- A ground runner for a spraying drone of up to 27 kg, one under each side; 200 a year.
- Datum: the runner's middle.
- Two legs stand on it at ±108 mm. Each joins through a clamped tee with a 25 mm bore, 44 mm long, and an M4 bolt through the middle, square to leg and runner.
- The legs lean 18° from vertical.
- Foam tubes of 24 mm bore slide on from both ends, and rubber plugs close the ends.
- The craft may touch down on one tip first: allow 265 N upward there.
- Long enough that the craft doesn't pitch over on rough ground, within a van space of 850 mm.
- Bent runners must be cheap to replace.

Length is a trade between steadiness and bending. At 756 mm the runner is about 3.5 times as long as the legs' spacing, and with its plugs it stays well inside the van's 850 mm.

Each tip then stands 270 mm beyond a leg, and 265 N there bends the tube with 72 N m. Drawn 6061 tube, 25 x 1 mm, has a section modulus of 435 mm³, so the stress is 165 MPa against a yield of about 276. A heavier landing on the tip will bend it, and then it is a short job to saw and drill another.

The only features are two 4.3 mm cross holes, 216 mm apart, for the tees' bolts. Since these run nearly level, they pierce the tube close to its neutral axis and cost little strength when the tip is pushed up.

The model, in FreeCAD:

```python
"""Skid. The origin is at one end, with z along the tube, so the runner's middle is at z = 378; the tees' bolts run along y."""

import FreeCAD as App
import Part
from FreeCAD import Vector

GEAR_D = 25
GEAR_WALL = 1
LEG_X = 108
SKID_L = 756
TEE_PIN_HOLE = 4.3
Y = Vector(0, 1, 0)
Z = Vector(0, 0, 1)


def rod(d, start, way, length):
    return Part.makeCylinder(d / 2, length, start, way)


def tube(d, wall, length):
    return rod(d, Vector(0, 0, 0), Z, length).cut(rod(d - 2 * wall, Vector(0, 0, 0), Z, length))


SKID_HOLES = [(SKID_L / 2 + s * LEG_X, Y) for s in (-1, 1)]
length = SKID_L
cross_holes = SKID_HOLES
wall = GEAR_WALL

p = tube(GEAR_D, wall, length)
for z, way in cross_holes:
    p = p.cut(rod(TEE_PIN_HOLE, Z * z - way * GEAR_D, way, 2 * GEAR_D))

result = p
Part.show(result)
```
